Ten letters have to be read and turned by thumb on each of these lock dials, which stand side by side at 7 mm pitch, four to a lock and 1.2 million a year, in sun and rain. Measured from the end toward the lock's head, the dial runs on an 18.8 mm hub and drives it through five bosses, 2.1 mm wide to radius 10.15 and 72° apart, which reach from 5 to 6.9 mm and drop 2.1 mm when the code is changed, together with the 20.4 mm flange under them, which is 0.8 mm thick. A wire spring with two opposite noses of 3.4 mm radius, 3.3 to 4.1 mm up and dropping likewise, rests at radius 11.1 and can be squeezed in by 0.7 mm to click every 36°; the outside may be 32 mm across, and the lock's pull does not reach the dial.

With no pull to carry, the dial can be plastic. It is moulded in ASA, which stands sunlight, and parted at its crest.

It is 28.5 mm across and 6.9 mm wide, which leaves 0.1 mm between neighbours. Ten scooped faces give each letter about 7 mm round the crest and the thumb an edge to push. Blank faces could not be read, so the letters A to J are pad-printed on them after moulding, one to a face, in a white two-part polyurethane ink that stands sun, rain and the thumb and contrasts with the black ASA. They are 4 mm high round the dial and up to 3 mm wide, on faces at least 3.4 mm wide, and stand upright when the lock's head is at the left. Moulded letters would catch in the mould, which opens along the axis.

Inside, a chamber 5.4 mm deep has ten V flutes that meet in ridges, so the spring's nose is always on a slope. The flutes run the chamber's full depth, so the dial still clicks when the spring drops for a code change. A lead-in at the mouth gathers the noses at assembly.

Beyond the chamber a 19.1 mm bore runs on the hub. It has ten notches 2.4 mm wide, and the bosses drop out of them into the chamber. The mould's gate mark sits in a 0.4 mm deep dimple, clear of the running face.

CAD program (FreeCAD, mm):

```python
"""Dial. Ten letter faces outside; inside, ten flutes for the click and ten notches that turn the hub by its bosses."""

import math

import FreeCAD as App
import Part
from FreeCAD import Vector

LETTERS = 10
STEP = 360 / LETTERS
DIAL_D, DIAL_RIM_D, DIAL_W = 28.5, 25, 6.9
CREST_W, FLANK_W = 3.4, 5.8
SCOOP_R, SCOOP_AT = 12, 13.3
DIAL_BORE, CHAMBER_L = 19.1, 5.4
FLUTE_AT, RIDGE_AT, FLUTE_R = 11.5, 10.4, 1  # corners of the V flutes and of the ridges between them
NOTCH_W, NOTCH_AT = 2.4, 10.35
DIMPLE_D, DIMPLE_DEEP, DIMPLE_AT = 1.8, 0.4, 11  # sinks the mould's gate below the running face
LEAD_IN = 0.3
DRAFT = 1
EDGE = 0.2

ORIGIN, AXIS = Vector(0, 0, 0), Vector(0, 0, 1)


def flutes(growth, z):
    """Ten shallow Vs that meet in ridges, so that the dial spring always stands on a slope."""
    half = math.radians(STEP / 2)
    lean = math.atan2(FLUTE_AT - RIDGE_AT * math.cos(half), RIDGE_AT * math.sin(half))
    corners = []
    for k in range(2 * LETTERS):
        angle = k * half
        if k % 2:
            turn = half - lean
            centre, r = RIDGE_AT + FLUTE_R / math.cos(turn), growth - FLUTE_R
        else:
            turn = lean
            centre, r = FLUTE_AT - FLUTE_R / math.cos(turn), growth + FLUTE_R
        corners.append([
            Vector(
                centre * math.cos(angle) + r * math.cos(angle + t),
                centre * math.sin(angle) + r * math.sin(angle + t),
                z,
            )
            for t in (-turn, 0, turn)
        ])
    edges = []
    for corner, following in zip(corners, corners[1:] + corners[:1]):
        edges.append(Part.Arc(*corner).toShape())
        edges.append(Part.LineSegment(corner[2], following[0]).toShape())
    return Part.Wire(edges)


mid, rim, crest = DIAL_W / 2, DIAL_RIM_D / 2, DIAL_D / 2
profile = [
    (DIAL_BORE / 2, 0), (rim, 0), (rim, mid - FLANK_W / 2), (crest, mid - CREST_W / 2),
    (crest, mid + CREST_W / 2), (rim, mid + FLANK_W / 2), (rim, DIAL_W), (DIAL_BORE / 2, DIAL_W),
]
points = [Vector(x, 0, z) for x, z in profile]
dial = Part.Face(Part.makePolygon(points + points[:1])).revolve(ORIGIN, AXIS, 360)
rim_edges = [
    e for e in dial.Edges
    if isinstance(e.Curve, Part.Circle)
    and abs(e.Curve.Radius - rim) < 1e-6
    and min(abs(e.Curve.Center.z), abs(e.Curve.Center.z - DIAL_W)) < 1e-6
]
dial = dial.makeFillet(EDGE, rim_edges)

# letter faces, smooth for the pad-printed letters A to J, 4 mm high
scoop_end_r = SCOOP_R + mid * math.tan(math.radians(DRAFT))
scoop = Part.makeCone(scoop_end_r, SCOOP_R, mid, Vector(SCOOP_AT + SCOOP_R, 0, 0)).fuse(
    Part.makeCone(SCOOP_R, scoop_end_r, mid, Vector(SCOOP_AT + SCOOP_R, 0, mid))
)
for k in range(LETTERS):
    dial = dial.cut(scoop.rotated(ORIGIN, AXIS, k * STEP))

# fluted chamber, with a lead-in for the dial spring
slope = math.tan(math.radians(DRAFT * 0.6))
sections = [
    flutes(growth, z)
    for z, growth in (
        (CHAMBER_L, 0),
        (2 * LEAD_IN, (CHAMBER_L - 2 * LEAD_IN) * slope),
        (0, CHAMBER_L * slope + LEAD_IN),
    )
]
dial = dial.cut(Part.makeLoft(sections, True, True))

# notches for the hub's bosses
notch = Part.makeBox(NOTCH_AT, NOTCH_W, DIAL_W, Vector(0, -NOTCH_W / 2, 0))
for k in range(LETTERS):
    dial = dial.cut(notch.rotated(ORIGIN, AXIS, 90 + k * STEP))

dimple = Part.makeCylinder(DIMPLE_D / 2, DIMPLE_DEEP, Vector(DIMPLE_AT, 0, DIAL_W - DIMPLE_DEEP))
dial = dial.cut(dimple)

result = dial.removeSplitter()
Part.show(result)
```
